A robot fingertip has soft rubber outside and needs something stiff within. Datum: the joint's axis; z runs to the tip, -y to the pad.
- Joint: 2 mm pin between cheeks 8.6 mm apart.
- Two coupling bars, inner faces 4.0 mm apart, on a 2.46 mm pin at y -6.4, z 1.6; eye radius 2.2.
- A torsion spring lies round the joint pin: 6.9 mm across, 5.3 long. One leg bears on the core, from (2.4, 1.9) to (-0.6, 5.8) in y, z.
- Rubber is moulded round the core and must not pull off. Outside it ends at z 39; at z 30 it is 10.4 mm wide and runs from y -15.8 to -5.6.
- Load: 79 N on the pad at z 30; the bars then pull 600 N.
- 3,600 a year, indoors.

The shape curves, forks and holds a spring, so at 3,600 a year it is die-cast in A380, with the two pivots reamed.

At the joint the lug is 8.2 mm wide, with a pocket about 6 mm wide for the spring; a slide forms it from below. That leaves cheeks of only about 1 mm, so they run out to the hollow round the bars' eyes, and a web ties each to the 3.8 mm post that holds the bars' pin.

Above it a spine 5 mm wide follows the middle of the rubber and ends at z 33. It tapers from 6 mm deep to under 4. At its root the pad's load gives 79 N × 22.5 mm / 30 mm³ = 59 MPa. Three 1.6 mm cross holes let the rubber run through and lock itself on.

CAD program (CadQuery, mm):

```python
"""Tip core."""

import math
import cadquery as cq

FAR = 150  # longer than any piece
LEAD_IN = 0.3
DRAFT = 1.5
LONG_TIP = 39
BAR_EYE = (-6.4, 1.6)  # from the middle joint
PIN_D = 2
BAR_EYE_R = 2.2
RIVET_D = 2.5
POST_W = 3.8
POST_R = 2.4
LUG_W, LUG_R, SPRING_SLOT, SPRING_ROOM, CORE_W, CORE_NECK = 8.2, 3, 6, 3.7, 5, (3.5, 7.5)
KEY_D = 1.6
SPRING_WIRE = 0.65
SPRING_R = 3.1
SPRING_LEGS = (7.5, 5)
SPRING_LEANS = (9, 38)
TIP = [(3.7, 6.4, -7.3, 3), (7, 6.2, -7.6, 4.3), (12, 5.7, -8.2, 3.2), (18, 5.5, -9.8, 1.3), (24, 5.4, -12.4, -1.7), (30, 5.2, -15.8, -5.6), (34.3, 4.8, -18, -8.8)]


def plus(a, b):
    return a[0] + b[0], a[1] + b[1]


def polar(r, angle):
    return r * math.cos(math.radians(angle)), r * math.sin(math.radians(angle))


def blend(rows, at):
    """The row at this place, on curves through the rows that never overshoot them."""
    k = min(max(sum(r[0] <= at for r in rows) - 1, 0), len(rows) - 2)
    rates = [[(v - u) / (b[0] - a[0]) for u, v in zip(a, b)] for a, b in zip(rows, rows[1:])]
    slopes = [rates[0], *([2 * p * q / (p + q) if p * q > 0 else 0 for p, q in zip(a, b)] for a, b in zip(rates, rates[1:])), rates[-1]]
    h = rows[k + 1][0] - rows[k][0]
    t = (at - rows[k][0]) / h
    return [(1 + 2 * t) * (1 - t) ** 2 * a + t * (1 - t) ** 2 * h * p + t * t * (3 - 2 * t) * b + t * t * (t - 1) * h * q
            for a, b, p, q in zip(rows[k], rows[k + 1], slopes[k], slopes[k + 1])][1:]


def steps(start, end, count):
    return [start + (end - start) * k / count for k in range(count + 1)]


def rounded(wire, corner, r):
    """This outline with one corner rounded."""
    nearest = min(wire.Vertices(), key=lambda v: (v.Center() - cq.Vector(*corner)).Length)
    return wire.fillet2D(r, [nearest])


def drafted(side, width, draft):
    """A side view (y, z), drawn out evenly along x and narrowing both ways."""
    inset = width / 2 * math.tan(math.radians(draft))
    end = side.offset2D(-inset, "intersection")[0].moved(cq.Location((0, 0, width / 2)))
    half = cq.Solid.makeLoft([side, end]).moved(cq.Location(cq.Plane.named("YZ")))
    return cq.Workplane(obj=half).mirror("YZ", union=True)


def spring_leg(k):
    """Where a leg leaves the coil and where it ends, from the middle joint: 0 bears on the first segment, 1 in the tip."""
    start = polar(SPRING_R, SPRING_LEANS[k])
    return start, plus(start, polar(SPRING_LEGS[k], SPRING_LEANS[k] + (90 if k else -90)))


def spring_pocket():
    """The room for the spring in a tip core: a slide forms it from below."""
    start, end = spring_leg(1)
    wall = lambda t: plus((start[0] + (end[0] - start[0]) * t, start[1] + (end[1] - start[1]) * t), polar(SPRING_WIRE / 2, SPRING_LEANS[1]))
    side = [(-SPRING_ROOM - 0.3, -25), (7.5, -25), (7, CORE_NECK[0] - 0.2), wall(0.4), wall(1.12), (-1.2, wall(1.12)[1]), polar(SPRING_ROOM, 120), polar(SPRING_ROOM, 178)]
    low, high = SPRING_SLOT / 2 + 0.4, SPRING_SLOT / 2 - 0.1
    front = cq.Workplane("XZ").polyline([(low, -25), (high, 7), (-high, 7), (-low, -25)]).close().extrude(FAR, both=True)
    return (
        cq.Workplane("YZ").polyline(side).close().extrude(SPRING_SLOT, both=True)
        .union(cq.Workplane("YZ").circle(SPRING_ROOM).extrude(SPRING_SLOT, both=True))
        .intersect(front)
    )


def core_spine(length):
    """Height, middle and half depth of the core inside the rubber."""
    return [(z, sum(blend(TIP, z)[1:]) / 2, r) for z, r in zip(steps(CORE_NECK[1] - 1, length - 6.5, 3), (3, 2.7, 2.3, 1.9))]


length = LONG_TIP
spine, (low, high) = core_spine(length), CORE_NECK

# the core inside the rubber
top = spine[-1][0] + 0.5
back, front = (spine[-1][1] + 1.7, top), (spine[-1][1] - 2.2, top)
stem = (
    cq.Workplane("XY")
    .polyline([*[(y + r, z) for z, y, r in spine[:-1]], back, front, *[(y - r, z) for z, y, r in spine[-2::-1]]])
    .close()
    .val()
)
stem = rounded(rounded(stem, back, 1), front, 0.6)

# the lug: its back leaves the round where the slope up to the neck crosses it
run, rise = 1.9 - LUG_R, low + 0.5
t = -2 * LUG_R * run / (run**2 + rise**2)
lug = (
    cq.Workplane("XY")
    .moveTo(-LUG_R, 0)
    .threePointArc((0, -LUG_R), (LUG_R + t * run, t * rise))
    .lineTo(1.9, low + 0.5)
    .lineTo(1.9, high - 1)
    .tangentArcPoint((0.9, high), relative=False)
    .lineTo(-4.6, high)
    .tangentArcPoint((-5.6, high - 1), relative=False)
    .lineTo(-5.6, low)
    .close()
    .val()
)

# the bars' eyes turn in this hollow under the tip
eye_room = cq.Workplane("YZ").center(*BAR_EYE).circle(BAR_EYE_R + 0.3).extrude(10, both=True)

web = [plus(BAR_EYE, polar(POST_R, 260)), (-2, -1.5), (-2, low + 2), (-5.4, low + 2), plus(BAR_EYE, polar(POST_R, 125))]
post = (
    cq.Workplane("YZ").polyline(web).close().extrude(POST_W / 2, both=True)
    .union(cq.Workplane("YZ").center(*BAR_EYE).circle(POST_R).extrude(POST_W / 2, both=True))
)

keys = (
    cq.Workplane("YZ")
    .pushPoints([((a[1] + b[1]) / 2, (a[0] + b[0]) / 2) for a, b in zip(spine, spine[1:])])
    .circle(KEY_D / 2)
    .extrude(10, both=True)
)

core = (
    drafted(stem, CORE_W, DRAFT)
    .union(drafted(lug, LUG_W, 0.6))
    .cut(eye_room)  # the lug's cheeks reach to this hollow, and a web ties each to the bars' post
    .union(post)
    .cut(keys)
    .cut(spring_pocket())
)

# reamed pin holes along x, with a lead-in on the side that each pin comes from
pin_side = cq.Workplane("YZ", origin=(LUG_W / 2, 0, 0))
rivet_side = cq.Workplane(cq.Plane((-POST_W / 2, *BAR_EYE), (0, 1, 0), (-1, 0, 0)))
result = (
    core
    .copyWorkplane(pin_side)
    .cskHole(PIN_D, PIN_D + 2 * LEAD_IN, 90)
    .copyWorkplane(rivet_side)
    .cskHole(RIVET_D, RIVET_D + 2 * LEAD_IN, 90)
)
```
